A mower's blade motor hangs in a round cup that a hand-turned screw raises and lowers by 15 mm either way. This piece closes the cup and is the screw's nut. Heights count from the cup's mouth, which is 79.2 mm inside and 84 mm outside. Four screw columns with 2.9 mm pilot holes stand round it at 45.5 mm radius, at 45° to the axes. The acetal screw has a 40 mm thread, 36 mm at the root, 6 mm lead and 30° flanks; at mid travel its collar is 29 mm up and must end the lift. A 4 mm pointer rod stands at x −23.5, y 35. The motor's plug, 15.6 x 7.4 mm, and cooling air pass through. The cutter weighs 12 N, but a hand forcing the end stop with 1 N m makes nearly 200 N. 20,000 a year.

A full internal thread would have to be unscrewed from the mould, which slows every shot. Three teeth are enough. Each covers 60° and the next starts 120° on, a third of the lead higher. Nothing lies above or below a tooth, so one mould half forms its upper flank and the other its lower.

Together the teeth are half a turn, about 60 mm long and 1.7 mm deep in the thread. That gives 100 mm², or 2 MPa at 200 N. Glass-filled nylon is stiff enough for this and slides well on acetal.

The nut's neck ends 14 mm above the mouth, so it meets the collar after exactly 15 mm. Four gussets tie the neck to the 2.6 mm plate. A ring 3 mm deep centres the plate in the cup, and four ears take the screws.

Four openings of 11 x 18 mm let air through, and the plug fits any of them. The pointer is glued into a blind hole 8 mm deep.

The model, in CadQuery:

```python
"""Cup cap. Closes the cup, and is the nut of the height screw.
Z is the screw's axis and z = 0 the lawn, with the cutter at mid travel: the cup's mouth lies on z = 186."""

import math
import cadquery as cq

WALL = 2.6  # usual wall of the mouldings
RIB = 1.6
SCREW_CLEAR = 3.9
SCREW_BOSS = 8.4
CUP_TOP = 186
CUP_R = 42
KEYS = 4
COLUMN_R = 45.5
THREAD_R = 20
THREAD_DEPTH = 2
THREAD_CREST = 1.8
LEAD = 6
THREAD_Z = 168
NUT_TOP, NUT_TEETH, NUT_TOOTH = 200, 3, 60  # the nut's thread is three teeth of 60 degrees
MOTOR_LEAD_R, MOTOR_LEAD_HOLE = 31, (11, 18, 2)
POINTER_AT = (-23.5, 35)
POINTER_D = 4
POINTER_Z = 189.5


def rib(start, end, root, tip, thick=RIB, short=0.0, draft=0.6):
    """A rib along X from start to end, thick at its tip; short slopes its far end, as on a gusset."""
    height = tip - root
    lean = height * math.tan(math.radians(draft))
    near, far = start + lean, end - lean - short
    return (
        cq.Workplane("XY", origin=(0, 0, root))
        .moveTo((start + end) / 2, 0)
        .rect(end - start, thick + 2 * lean)
        .workplane(offset=height)
        .moveTo((near + far) / 2, 0)
        .rect(far - near, thick)
        .loft(ruled=True)
    )


def thread_ridge(section, z, start, angle):
    """A right-hand helical ridge of (radius, z) section, beginning at height z and at the angle start."""
    path = cq.Wire.makeHelix(LEAD, LEAD * angle / 360, THREAD_R)
    ridge = cq.Workplane("XZ").polyline(section).close().sweep(path, isFrenet=True)
    return ridge.rotate((0, 0, 0), (0, 0, 1), start).translate((0, 0, z))


FLANK = math.tan(math.radians(30))


def nut_teeth():
    """Angle at which each tooth of the nut begins, and its height there: in the groove of the height screw."""
    first = THREAD_Z + LEAD / 2 + 3 * LEAD
    return [(90 + 360 * k / NUT_TEETH, first + LEAD * k / NUT_TEETH) for k in range(NUT_TEETH)]


top, bore, tip = CUP_TOP + WALL, THREAD_R + 0.3, THREAD_R - THREAD_DEPTH + 0.3
half = lambda r: (LEAD - THREAD_CREST) / 2 - (THREAD_R - r) * FLANK - 0.15

cap = (
    cq.Workplane("XZ")
    .polyline([
        (bore + 0.1, CUP_TOP), (CUP_R - 4.6, CUP_TOP), (CUP_R - 4.5, CUP_TOP - 3), (CUP_R - 3.1, CUP_TOP - 3),
        (CUP_R - 2.6, CUP_TOP), (CUP_R + 1, CUP_TOP), (CUP_R + 1, top), (bore + 2.4, top),
        (bore + 2.2, NUT_TOP), (bore + 0.15, NUT_TOP), (bore, CUP_TOP + 6),
    ])
    .close()
    .revolve(360, (0, 0, 0), (0, 1, 0))
)

screws = cq.Workplane("XY", origin=(0, 0, CUP_TOP)).polarArray(COLUMN_R, 45, 360, KEYS)
cap = cap.union(screws.circle((SCREW_BOSS + 1) / 2).extrude(WALL, taper=2))

gusset = rib(bore + 1, COLUMN_R - 5, top - 1, NUT_TOP - 2, short=16)
for k in range(KEYS):
    cap = cap.union(gusset.rotate((0, 0, 0), (0, 0, 1), 45 + 360 * k / KEYS))

tooth = [(tip, -half(tip)), (bore + 0.6, -half(bore + 0.6)), (bore + 0.6, half(bore + 0.6)), (tip, half(tip))]
for start, z in nut_teeth():
    cap = cap.union(thread_ridge(tooth, z, start, NUT_TOOTH))

pointer_top = POINTER_Z + 8
cap = cap.union(
    cq.Workplane("XY", origin=(0, 0, CUP_TOP))
    .moveTo(*POINTER_AT)
    .circle((POINTER_D + 4.4) / 2)
    .extrude(pointer_top - CUP_TOP, taper=1)
)

cap = cap.cut(screws.circle(SCREW_CLEAR / 2).extrude(WALL))
pointer_r = (POINTER_D + 0.2) / 2
pointer_hole = cq.Solid.makeCone(
    pointer_r,
    pointer_r - 8 * math.tan(math.radians(0.55)),
    8,
    cq.Vector(*POINTER_AT, pointer_top),
    cq.Vector(0, 0, -1),
)
cap = cap.cut(cq.Workplane(obj=pointer_hole))

# for the motor's plug and its cooling air
width, length, corner = MOTOR_LEAD_HOLE
cap = cap.cut(
    cq.Workplane("XY", origin=(0, 0, CUP_TOP - 1))
    .polarArray(MOTOR_LEAD_R, 0, 360, 4)
    .rect(width, length)
    .extrude(WALL + 1)
    .edges("|Z")
    .fillet(corner)
)

result = cap
```
